A rotor motor runs on two 6001 ball bearings (12 x 28 x 8 mm) on a 12 mm shaft. One screw at the shaft's end clamps both inner rings, and without something between them the balls would take that force. Design the piece that goes there.

From the lower bearing's upper face as datum, the other bearing begins 27 mm up. The inner rings are 17.1 mm across at their faces; the outer rings stand still and must not be touched. Retaining rings in the housing leave 20 mm free round the shaft. The M5 screw can pull with up to 5 kN. The piece turns with the shaft, at up to 3,600 rpm. Each aircraft has four motors, so we need 1,600 a year.

The clamping force has to pass from inner ring to inner ring, so this is a plain tube, turned from 6061 bar and parted at 27 mm. Length and square ends are what matter; a lathe gives both in one chucking.

The outside is 16 mm. That stays inside the 17.1 mm rings, so it can't rub on anything that stands still, and keeps 2 mm from the retaining rings. The bore is 12.1 mm, which slides over the shaft without play that could unbalance it much.

The section is 86 mm². At 5 kN it bears 5,000 / 86 = 58 MPa, about a fifth of the alloy's yield, so steel would only add mass.

The model, in build123d:

```python
"""Bearing spacer. The shaft's screw clamps both inner rings solid through it, so that the balls take none of that load."""

from build123d import *

CUT = Mode.SUBTRACT
BEARING_BORE = 12
BEARING_W = 8
BEARING_Z = (6, 41)
SPACER = (16, BEARING_BORE + 0.1, BEARING_Z[1] - BEARING_Z[0] - BEARING_W)


def tube(d, wall, length):
    with BuildPart() as piece:
        with BuildSketch():
            Circle(d / 2)
            Circle(d / 2 - wall, mode=CUT)
        extrude(amount=length)
    return piece.part


def bush(d, bore, length):
    return tube(d, (d - bore) / 2, length)


result = bush(*SPACER)
```
